A loose strainer disc of about 3 kg lies in a cooking pot that tips forward, towards the cook, by up to 127 degrees. It mustn't fall out with the rice, yet must come out by hand for washing. Design the catch that is welded under it, one at each side.

Each catch works on a fixed lug: an upright plate 3 mm thick, standing radially. Measured from the disc's underside and the pot's axis, the lug's nose is 6 mm deep and runs from 195 to 207 mm out, with free space beneath it. The pot's floor is 18 mm below the disc there, and 17 mm below it at 206 mm out. The disc has only 1.1 mm of play sideways where it lies, but once lifted 9 mm it has 7.7 mm of room to the rear. Hot starchy water, scrubbed daily, no loose parts. 400 a year.

Without loose parts, the disc's own weight has to do the locking. The catch is a hook with a slanted face that slides down and forward under the lug, so the disc can leave only up and to the rear.

The slant is 40 degrees from the pot's axis. Weight then holds the hook home until the pot has tipped 40 + 90 = 130 degrees, just past the 127 it reaches. A steeper face would let go earlier; a much flatter one would need more rearward room than the 7.7 mm there is.

The hook is 15 mm deep, which leaves 3 mm above the pot's floor at the tip and 2 mm at the heel. Its tip reaches 4.4 mm past the lug's middle, so it lies under the whole 3 mm plate. Lifting it 9 mm clears the nose. The slanted face has 0.5 mm of play, so it slides without jamming.

It is laser cut from 3 mm 304 stainless, with the lower corners rounded to 1 mm for the hand that scrubs it. Its straight top edge gives 33 mm of weld to the disc.

The part in OpenSCAD (millimetres):

```openscad
/*
Strainer catch. A slanted hook that slides down under a lug, toward the cook. The disc can leave only up and to the rear, so that its own weight
keeps it hooked to 130 degrees of tilt, and a pull up and to the rear frees it. The origin is on the disc's underside, over the lug's middle and 201 mm from the pot's axis; X runs to the rear and Y up.
*/

$fn = 96;

LUG_T = 3;
LUG_NOSE_H = 6;
CATCH_T = 3;
CATCH_H = 15;
CATCH_HEEL = 40;
CATCH_SLANT = 40;
CATCH_PLAY = 0.5;
CATCH_ROUND = 1;

function slant_point(y) = [LUG_T / 2 + CATCH_PLAY + (y + LUG_NOSE_H) * tan(CATCH_SLANT), y];

top = slant_point(0);
tip = slant_point(-CATCH_H);

module profile() {
    hull() {
        // round the lower corners
        offset(r = CATCH_ROUND)
            offset(delta = -CATCH_ROUND)
                polygon([top, tip, [CATCH_HEEL, -CATCH_H], [CATCH_HEEL, 0]]);

        // keep the upper corners sharp
        polygon([top, [CATCH_HEEL / 2, -CATCH_H / 2], [CATCH_HEEL, 0]]);
    }
}

module catch() {
    linear_extrude(height = CATCH_T, center = true)
        profile();
}

catch();
```
